- The turning disc of a spring-applied holding brake. It is squeezed between two flat steel rings, each 110 outside and 58 inside.
- Squeeze: 414 N. The brake must hold at least 7 N m, even if friction drops to 0.25; at 0.4 it may reach 13 N m.
- Room along the axis: 4.0 mm when squeezed, 4.2 when released. Three fixed spacers stand with their inner sides at a radius of 46.2 mm.
- Drives a splined steel hub and slides on it: 24 straight-flanked teeth between radii 23.8 and 27.5, 3.4 thick at radius 26, flanks leaning 25°.
- Dry and warm, up to about 120 °C. It holds at standstill and stops the shaft only in an emergency.
- 12,000 a year.

Torque is 2 faces x 0.25 x 414 N x mean radius, so 7 N m needs a mean radius of 34 mm. I put the rubbing band as far out as the spacers allow: 89.9 mm across, and relieved by 0.3 on both sides inside a radius of 35. That fixes the mean at 40 mm and gives 8.3 N m. Without the relief, contact could settle nearer the centre.

The disc is one piece of phenolic friction compound, hot-pressed with its spline. It needs no metal centre: 13 N m at a radius of 26 is about 500 N, spread over 24 flanks of 3.4 x 3.2 mm, or 2 MPa.

The spline has 0.1 of side play and 0.5 at tips and roots, so the disc slides free when the brake opens. Rim and spline have 1° of draft for the press. Both faces are then turned to 4.0 mm, since that thickness sets the brake's gap.

CAD program (build123d, mm):

```python
"""Friction disc."""

import math
from build123d import *

DISC_T = 4
DISC_D, SPLINE_TEETH, SPLINE_R, SPLINE_FLANK, SPLINE_PLAY = 90, 24, 26, 25, 0.1
DISC_RELIEF = (35, 0.3)  # only the band outside this radius rubs; depth
DISC_SPLINE = (24.3, 28)
DISC_DRAFT = math.tan(math.radians(1))


def polar(radius, degrees):
    return radius * math.cos(math.radians(degrees)), radius * math.sin(math.radians(degrees))


def turned_by(points, degrees):
    c, s = polar(1, degrees)
    return [(p[0] * c - p[1] * s, p[0] * s + p[1] * c, *p[2:]) for p in points]


def outline(points, plane=Plane.XY):
    """A closed outline; a third number rounds that corner."""
    if sum(a[0] * b[1] - b[0] * a[1] for a, b in zip(points, points[1:] + points[:1])) < 0:
        points = points[::-1]
    with BuildSketch(plane) as sketch:
        Polygon(*[p[:2] for p in points], align=None)
        for x, y, radius in (p for p in points if len(p) == 3):
            fillet(sketch.vertices().sort_by_distance((x, y, 0))[0], radius)
    return sketch.sketch


def section(points):
    """Half a section of a round piece, from (radius, z) points."""
    return outline(points, Plane.XZ)


def level(z, down=False):
    """A sketch plane across the axis; one that looks down keeps y and mirrors x."""
    return Plane((0, 0, z), x_dir=(-1, 0, 0), z_dir=(0, 0, -1)) if down else Plane.XY.offset(z)


def boss(d, height, draft):
    """A drafted boss that stands on z = 0 and is d across at its top."""
    with BuildPart() as cone:
        Cone(d / 2 + height * math.tan(math.radians(draft)), d / 2, height, align=(Align.CENTER, Align.CENTER, Align.MIN))
    return cone.part


def spline_points(radii, play):
    """Straight-flanked teeth, half a pitch thick at SPLINE_R."""
    half, slope = math.pi * SPLINE_R / SPLINE_TEETH / 2 + play / 2, math.tan(math.radians(SPLINE_FLANK))
    flank = [(r, half + (SPLINE_R - r) * slope) for r in radii]
    tooth = [(r, -w) for r, w in flank] + flank[::-1]
    return [p for k in range(SPLINE_TEETH) for p in turned_by(tooth, k * 360 / SPLINE_TEETH)]


stock = 0

band, depth = DISC_RELIEF
with BuildPart() as disc:
    with Locations((0, 0, -stock)):
        add(boss(DISC_D - 0.2, DISC_T + 2 * stock, 1))
    ends = [outline(spline_points([r + z * DISC_DRAFT for r in DISC_SPLINE], SPLINE_PLAY + 2 * z * DISC_DRAFT), level(z)) for z in (-stock, DISC_T + stock)]
    loft(ends, ruled=True, mode=Mode.SUBTRACT)
    for face, way in ((0, 1), (DISC_T, -1)):
        revolve(section([(0, face - way * stock), (band + stock, face - way * stock), (band - depth, face + way * depth), (0, face + way * depth)]), Axis.Z, mode=Mode.SUBTRACT)

result = disc.part
```
